The front flange carries a servo motor on its machine and holds the main bearing. The datum is the mounting face; plus is toward the machine.

- Machine: 130 mm square, spigot 110 h7 x 5, four 9 mm holes on a 145 mm circle.
- Lip seal 47 x 7 mm, from +4.5 to −2.5, round a 28 mm shaft.
- Bearing 62 x 16 mm, from −7.5 to −23.5. Only its outer ring may touch. It carries 1,066 N across, up to 473 N forward, and up to 213 N back onto its retainer.
- A circlip in front of the bearing is fitted through the seal's opening; opened, it is about 41 mm across.
- A retainer behind the bearing is drawn up by four M4 screws from the front, on a 72 mm circle at 45°, with 7 mm sealing washers. The bearing must stand out 1.15 mm toward it.
- Housing: face at −15.5, bore 121 H7, 20.5 mm deep, which the flange's register enters by 5 mm, O-ring 1.5 mm thick. Four M5 x 20 screws on a 138 mm circle at 32°, on 1.3 mm washers, heads below the mounting face.
- Coolant outside; 12,000 a year.

Two seats, a spigot and a register on one axis, joined by thin walls, suit a die casting in A380 with the fits turned afterwards. Register, bearing seat and housing face are turned in one chucking, then the front is turned from that register. The bearing therefore runs true to the housing.

The plate is 11.5 mm thick with a 4 mm step behind it. Between hub and rim a full-thickness plate would be a heavy lump, so both sides are hollowed to a 4 mm web with eight ribs on each side. The hub is 71 mm across, which leaves 4.5 mm round the bearing.

The bearing's shoulder is relieved to 54 mm, so it touches only the outer ring. The 43 mm throat ahead of it passes the circlip. Pockets 7 mm deep put the M5 heads 0.7 mm below the mounting face. The register carries the O-ring in a groove 2 mm wide.

The model, in build123d:

```python
"""Front flange."""

from functools import cache
from math import cos, radians, sin, tan
from build123d import *

frame = 130
barrel_d = 131
boss_edge = 42.5
rib_grooves = [(17, 19.5), (21.5, 24.5), (26.5, 32)]
rib_r = 0.5
tie_circle, tie_angle = 138, 32
stock = 0.5
draft_out = 1
draft_in = 2.5
lead_in = 0.5
clear_d = {2.5: 2.9, 3: 3.4, 4: 4.5, 5: 5.5}
cord_groove_w = 2
cord_groove_h = 1.2
register_play = 0.02
plate_t, flange_step = 11.5, 4
corner_circle = 165
spigot_d, spigot_h = 110, 5
mount_circle, mount_d = 145, 9
notch_w, notch_depth = 13, 7
recess_d, recess_floor, flange_web = 101, -1, 4
pocket_circle, pocket_w, pocket_sweep = 124.5, 4.5, 56
pocket_eye_circle, pocket_eye_angle, pocket_eye_d, mount_core_d = 136, 56, 11, 9.6
seal_hub_d, seal_face = 58, 4.5
seal_d = 47
seal_w = 7
throat_d, gate_web = 43, 2.5  # the throat passes the opened circlip, and the sleeve that backs the bearing's inner ring while the shaft is pressed in
ring_relief_d, ring_relief = 54, 0.8
front_hub_d, front_lip_bore = 71, 114
front_register_d, front_register_h = 121, 5
flange_ribs, flange_rib_w, outer_rib_h, inner_rib_h = 8, 3.5, 4.5, 12
retainer_circle, retainer_boss_d, retainer_seat, retainer_seat_d = 72, 9, -3.5, 8
retainer_nip = 0.15
retainer_pilot = 1
housing_front = -plate_t - flange_step
front_bearing, front_bearing_face = (30, 62, 16), -7.5  # 6206
front_bearing_back = front_bearing_face - front_bearing[2]
front_hub_back = front_bearing_back + retainer_pilot + retainer_nip
LOW = (Align.CENTER, Align.CENTER, Align.MIN)


def polar(d, angle):
    return d / 2 * cos(radians(angle)), d / 2 * sin(radians(angle))


def circle_of(d, count, start=0):
    return [polar(d, start + 360 * k / count) for k in range(count)]


def square_of(pitch):
    return [(u * pitch / 2, v * pitch / 2) for u, v in ((1, 1), (-1, 1), (-1, -1), (1, -1))]


def lean(depth, angle=draft_in):
    return abs(depth) * tan(radians(angle))


tie_holes = circle_of(tie_circle, 4, tie_angle)
mount_holes = circle_of(mount_circle, 4, 45)
retainer_holes = circle_of(retainer_circle, 4, 45)


def half_section(points):
    """A section to revolve about Z, from corners (r, z) or (r, z, fillet radius)."""
    with BuildSketch() as section:
        with BuildLine():
            Polyline([p[:2] for p in points], close=True)
        make_face()
        for r, z, radius in (p for p in points if len(p) > 2):
            fillet(section.vertices().sort_by_distance((r, z, 0))[0], radius)
    return Plane.XZ * section.sketch


@cache
def frame_outline():
    """The housing's outline: a ribbed square with recessed corners. The top, at +Y, has only the wide grooves"""
    with BuildSketch() as outline:
        Rectangle(frame, frame)
        with Locations(*square_of(2 * boss_edge + frame)):
            Rectangle(frame, frame, mode=Mode.SUBTRACT)
        for side in (0, 90, 180, 270):
            for near, far in rib_grooves[-1:] if side == 90 else rib_grooves:
                with Locations(Rot(0, 0, side)), Locations((frame / 2, (near + far) / 2), (frame / 2, -(near + far) / 2)):
                    Rectangle(frame / 4, far - near, mode=Mode.SUBTRACT)
        Circle(barrel_d / 2)
        Rectangle(frame, frame, mode=Mode.INTERSECT)
        fillet(outline.vertices(), rib_r)
    return outline.sketch


def drafted(outline, start, end, angle):
    """A prism that has the outline at Z = start and narrows by the angle toward Z = end; a negative angle widens it."""
    with BuildPart() as prisms:
        for face in outline.faces():
            prism = extrude(Pos(0, 0, start) * face, amount=abs(end - start), dir=(0, 0, end - start), mode=Mode.PRIVATE).solid()
            add(prism.draft(prism.faces().filter_by(Plane.XY, reverse=True), Plane((0, 0, start), z_dir=(0, 0, end - start)), angle))
    return prisms.part


def register(d, face, height, way):
    """Corners (r, z) of a turned register with its O-ring groove, from the free end to the face that it stands on."""
    r, end, groove = (d - register_play) / 2, face + way * height, face + way * (lead_in + cord_groove_w)
    root = d / 2 - cord_groove_h
    return [(r - lead_in, end), (r, end - way * lead_in), (r, groove), (root, groove), (root, face + way * lead_in), (r, face + way * lead_in), (r, face)]


@cache
def flange_casting():
    """Parted at the back of the plate, and cored out from the front round its corners. A web closes the bore for the centre gate."""
    front, hub_front_, hub_back = spigot_h + stock, seal_face + stock, front_hub_back - stock
    floor, shoulder, lip_end = recess_floor - flange_web, front_bearing_face - stock, housing_front - front_register_h - stock
    seal_floor, web_back = seal_face - seal_w, seal_face - seal_w + stock - gate_web
    seal, seat, rim = seal_d / 2 - stock, front_bearing[1] / 2 - stock, front_register_d / 2 + stock
    section = [(0, seal_floor + stock), (seal - lean(seal_w), seal_floor + stock, 1), (seal, hub_front_), (seal_hub_d / 2, hub_front_),
               (seal_hub_d / 2 + lean(hub_front_ - recess_floor, 3), recess_floor, 1.5), (recess_d / 2 - lean(front - recess_floor, 3), recess_floor, 1.5), (recess_d / 2, front),
               (spigot_d / 2 + stock, front), (spigot_d / 2 + stock + lean(spigot_h), stock), (rim, stock), (rim + lean(front_register_h), housing_front - stock), (rim, lip_end),
               (front_lip_bore / 2, lip_end), (front_lip_bore / 2 - lean(lip_end - floor), floor, 1.5), (front_hub_d / 2 + lean(hub_back - floor), floor, 1.5), (front_hub_d / 2, hub_back),
               (seat, hub_back), (seat - lean(front_bearing[2], 1.5), shoulder, 1), (throat_d / 2 - stock, shoulder),
               (throat_d / 2 - stock - lean(web_back - shoulder, 5), web_back, 1), (0, web_back)]
    with BuildSketch() as plate:
        Rectangle(frame, frame)
        Circle(corner_circle / 2, mode=Mode.INTERSECT)
        fillet(plate.vertices(), 2)
    with BuildSketch() as outer_ribs, PolarLocations((seal_hub_d + recess_d) / 4, flange_ribs, 180 / flange_ribs):
        Rectangle((recess_d - seal_hub_d) / 2 + 3, flange_rib_w)
    with BuildSketch() as inner_ribs, PolarLocations((front_hub_d + front_lip_bore) / 4, flange_ribs):
        Rectangle((front_lip_bore - front_hub_d) / 2 + 3, flange_rib_w)
    with BuildSketch() as bosses, Locations(*retainer_holes):
        Circle(retainer_boss_d / 2)
    with BuildLine() as spine:
        CenterArc((0, 0), pocket_circle / 2, 45 - pocket_sweep / 2, pocket_sweep)
    with BuildSketch() as pocket:
        SlotArc(spine.edge(), pocket_w)
        with Locations((tie_holes[0][0] + notch_w / 2, tie_holes[0][1])):
            SlotCenterToCenter(notch_w, notch_w)
        with Locations(polar(pocket_eye_circle, pocket_eye_angle)):
            Circle(pocket_eye_d / 2)
    with BuildSketch() as pockets, PolarLocations(0, 4):
        add(pocket.sketch)
    with BuildPart() as casting:
        add(drafted(plate.sketch, -plate_t, stock, draft_out))
        add(drafted(frame_outline(), -plate_t, housing_front - stock, draft_in))
        Cylinder(front_lip_bore / 2 + 1, 4 * plate_t, mode=Mode.SUBTRACT)
        revolve(half_section(section), Axis.Z)
        add(drafted(outer_ribs.sketch, recess_floor, recess_floor + outer_rib_h, 4))
        add(drafted(inner_ribs.sketch, floor, floor - inner_rib_h, 3))
        add(drafted(bosses.sketch, floor, hub_back, 2))
        add(drafted(pockets.sketch, -notch_depth, stock, -3.5), mode=Mode.SUBTRACT)
        with Locations(*[(u, v, retainer_seat) for u, v in retainer_holes]):
            Cone(retainer_seat_d / 2, retainer_seat_d / 2 + lean(recess_floor - retainer_seat, 10), recess_floor - retainer_seat, align=LOW, mode=Mode.SUBTRACT)
        with Locations(*[(u, v, -plate_t) for u, v in mount_holes]):
            Cone(mount_core_d / 2 - lean(plate_t, 2), mount_core_d / 2, plate_t + stock, align=LOW, mode=Mode.SUBTRACT)
    return casting.part


def flange_bore():
    """Corners (r, z) of what is bored from the back: bearing seat, relief for the inner ring, throat."""
    seat, relief = front_bearing[1] / 2, front_bearing_face + ring_relief
    return [(seat + lead_in, front_hub_back), (seat, front_hub_back + lead_in), (seat, front_bearing_face), (ring_relief_d / 2, front_bearing_face), (ring_relief_d / 2, relief),
            (throat_d / 2, relief), (throat_d / 2, seal_face - seal_w)]


far, back = corner_circle, front_hub_back
lip = register(front_register_d, housing_front, front_register_h, -1)
between = (front_hub_d + front_lip_bore) / 4
turned = [*flange_bore(), (seal_d / 2, seal_face - seal_w), (seal_d / 2, seal_face - lead_in), (seal_d / 2 + lead_in, seal_face), (between, seal_face), (between, spigot_h),
          (spigot_d / 2 - lead_in, spigot_h), (spigot_d / 2, spigot_h - lead_in), (spigot_d / 2, 0), (far, 0), (far, housing_front), *lip[::-1], (between, lip[0][1]), (between, back)]
with BuildPart() as flange:
    add(flange_casting())
    revolve(half_section(turned), Axis.Z, mode=Mode.INTERSECT)
    for holes, d in ((mount_holes, mount_d), (tie_holes, clear_d[5]), (retainer_holes, clear_d[4])):
        with Locations(*holes):
            Hole(d / 2)

result = flange.part
```
